- Lifting propeller of a racing quadcopter, turning anticlockwise seen from above. It hits gates and grass often.
- Thrust wanted: 8.5 N at 28,000 rpm from 0.11 N m.
- Datum: on the axis, z = 0 at the seat on the motor.
- The seat is 11 mm across. An M5 stud stands 13.7 mm above it.
- A lock nut with an 11.8 mm flange clamps the hub and needs 6.6 mm of the stud.
- Neighbouring rotor axes are 127.3 mm away. The nearest frame post is 54.4 mm from this axis.
- Dry outdoor use, -10 to 40 °C.
- Needed: 2,000 a year.

Frequent strikes call for a material that bends before it breaks, and twisted blades call for moulding, so this is injection moulded polycarbonate.

The frame post limits the radius to 54.4 mm. I take 50.8 mm, which leaves 3.6 mm. Three blades put more area in that disc than two. Their pitch angle falls from about 24° near the hub to 17° at the tip, where the air meets them faster.

The blades thin from 2.3 mm near the root to 1.35 mm. A true aerofoil would end in a knife edge that the melt can't fill, so the rear is still 1.1 mm (tip) to 1.3 mm (root) thick at nine tenths of the chord, and ends in a bevelled edge 0.8 mm thick. That costs some drag. Tip corners are rounded to 1.6 mm.

The hub is 13 mm across and 7 mm high, which leaves the nut 6.7 mm of stud. Three pockets from below thin its walls to about 1.3 mm between the blades, so it sinks less as it cools. The bore is 5.1 mm.

The model, in FreeCAD:

```python
"""Anticlockwise propeller."""

import math
import FreeCAD as App
import Part
from FreeCAD import Vector

PROP_D, BLADES, HUB_D, HUB_H, HUB_BORE = 101.6, 3, 13, 7, 5.1
BLADE = [  # radius, leading edge (across, height), trailing edge (across, height), thickness
    (3.6, 3.6, 5.6, -3.2, 1.6, 2.6), (13, 6, 6, -4.9, 1.1, 2.3), (22.5, 7.1, 6.3, -6.2, 0.6, 1.8),
    (32, 7.7, 6.4, -7, 0.5, 1.5), (41.5, 7.9, 6.4, -6.8, 1, 1.4), (51, 7.7, 6.1, -5.9, 1.9, 1.35)]
CAMBER, ROOT_R, HUB_R, DRAFT = 0.04, 0.8, 0.5, math.tan(math.radians(1))
STATIONS, TIP_R = (0, 0.03, 0.12, 0.3, 0.55, 0.75, 0.9, 1), 1.6  # places along the chord; the tip's corners
LEAST_WALL, TRAILING_EDGE, HEEL = 1.05, 0.8, 0.25  # the rear of the section stays thick enough for polycarbonate to fill, and ends in a bevelled land
CORE_R, CORE_W, CORE_ARC, CORE_DEPTH, CORE_FILLET = 4.5, 1.3, 60, 4.5, 0.4  # pockets under the hub
ORIGIN, UP = Vector(0, 0, 0), Vector(0, 0, 1)


def turned(profile):
    """A section of (radius, height) points, to be revolved about z."""
    points = [Vector(radius, 0, height) for radius, height in profile]
    return Part.Face(Part.makePolygon(points + points[:1]))


def blade_line(row, hand, face):
    """Points from the leading to the trailing edge at one radius. face: 1 the back, -1 the underside, 0 the mean line."""
    radius, lead, lead_z, trail, trail_z, thick = row
    chord = math.hypot(lead - trail, lead_z - trail_z)
    upright = chord / (lead - trail)
    points = []
    for s in (*STATIONS[:-1], 1 - HEEL / (lead - trail) * (face < 0)):
        swell = 2.969 * math.sqrt(s) - 1.26 * s - 3.516 * s ** 2 + 2.843 * s ** 3 - 1.036 * s ** 4  # the NACA four-digit thickness
        wall = thick * swell if s <= 0.3 else LEAST_WALL + (thick - LEAST_WALL) * swell if s <= STATIONS[-2] else TRAILING_EDGE
        height = lead_z + (trail_z - lead_z) * s + 4 * CAMBER * chord * s * (1 - s) + face * upright * wall / 2
        points.append(Vector(radius, hand * (lead + (trail - lead) * s), height))
    return points


def blade_section(row, hand):
    """An aerofoil: one curve from the trailing edge round the nose and back."""
    back, under = blade_line(row, hand, 1), blade_line(row, hand, -1)
    along = [math.sqrt(s) for s in STATIONS]
    skin = Part.BSplineCurve()
    skin.interpolate(Points=under[:0:-1] + back, Parameters=[-u for u in along[:0:-1]] + along)
    land = back[-1] - Vector(0, 0, TRAILING_EDGE / 2 + 0.1)
    return Part.Wire([skin.toShape(), Part.LineSegment(back[-1], land).toShape(), Part.LineSegment(land, under[-1]).toShape()])


hand = 1

blade = Part.makeLoft([blade_section(row, hand) for row in BLADE], True, False, False, 8)

# the blunt tip, with round corners
_, lead, _, trail, _, _ = BLADE[-1]
low = -2 * HUB_H
outline = [Vector(0, hand * (trail - 9), low), Vector(PROP_D / 2 + 1, hand * (trail - 0.1), low),
           Vector(PROP_D / 2 + 1, hand * (lead + 0.1), low), Vector(0, hand * (lead + 5), low)]
plan = Part.Face(Part.makePolygon(outline + outline[:1])).extrude(Vector(0, 0, 4 * HUB_H))
disc = Part.makeCylinder(PROP_D / 2, 4 * HUB_H, Vector(0, 0, low)).rotated(ORIGIN, UP, 180)
plan = plan.common(disc)
corners = [e for e in plan.Edges if e.CenterOfMass.x > 1 and e.BoundBox.ZLength > HUB_H]
plan = plan.makeFillet(TIP_R, corners)
blade = blade.common(plan)

end = HUB_D / 2 - HUB_H / 2 * DRAFT
hub = turned([(0, 0), (end, 0), (HUB_D / 2, HUB_H / 2), (end, HUB_H), (0, HUB_H)]).revolve(ORIGIN, UP, 360)
hub = hub.rotated(ORIGIN, UP, 180 / BLADES)  # the seam lies between two blades, clear of the root fillets
rim = [e for e in hub.Edges if e.CenterOfMass.z > HUB_H - 0.01 and isinstance(e.Curve, Part.Circle)]
hub = hub.makeFillet(HUB_R, rim)

propeller = hub.fuse([blade.rotated(ORIGIN, UP, i * 360 / BLADES) for i in range(BLADES)]).removeSplitter()
roots = [e for e in propeller.Edges if isinstance(e.Curve, Part.BSplineCurve)
         and all(math.hypot(v.X, v.Y) < HUB_D / 2 + 0.1 for v in e.Vertexes)]
propeller = propeller.makeFillet(ROOT_R, roots)

bore = Part.makeCylinder(HUB_BORE / 2, 3 * HUB_H, Vector(0, 0, -HUB_H))

# a pocket: a drafted arc with a half cone at each end
half, top_half = CORE_W / 2, CORE_W / 2 - CORE_DEPTH * DRAFT
section = turned([(CORE_R - half, 0), (CORE_R + half, 0), (CORE_R + top_half, CORE_DEPTH), (CORE_R - top_half, CORE_DEPTH)])
core = section.rotated(ORIGIN, UP, -CORE_ARC / 2).revolve(ORIGIN, UP, CORE_ARC)
cap = Part.makeCone(half, top_half, CORE_DEPTH, Vector(CORE_R, 0, 0), UP, 180)
first_cap = cap.rotated(Vector(CORE_R, 0, 0), UP, 180).rotated(ORIGIN, UP, -CORE_ARC / 2)
last_cap = cap.rotated(ORIGIN, UP, CORE_ARC / 2)
core = core.fuse([first_cap, last_cap]).removeSplitter()
core = core.makeFillet(CORE_FILLET, [e for e in core.Edges if e.CenterOfMass.z > CORE_DEPTH - 0.01])
cores = [core.rotated(ORIGIN, UP, (i + 0.5) * 360 / BLADES) for i in range(BLADES)]

result = propeller.cut([bore] + cores)
Part.show(result)
```
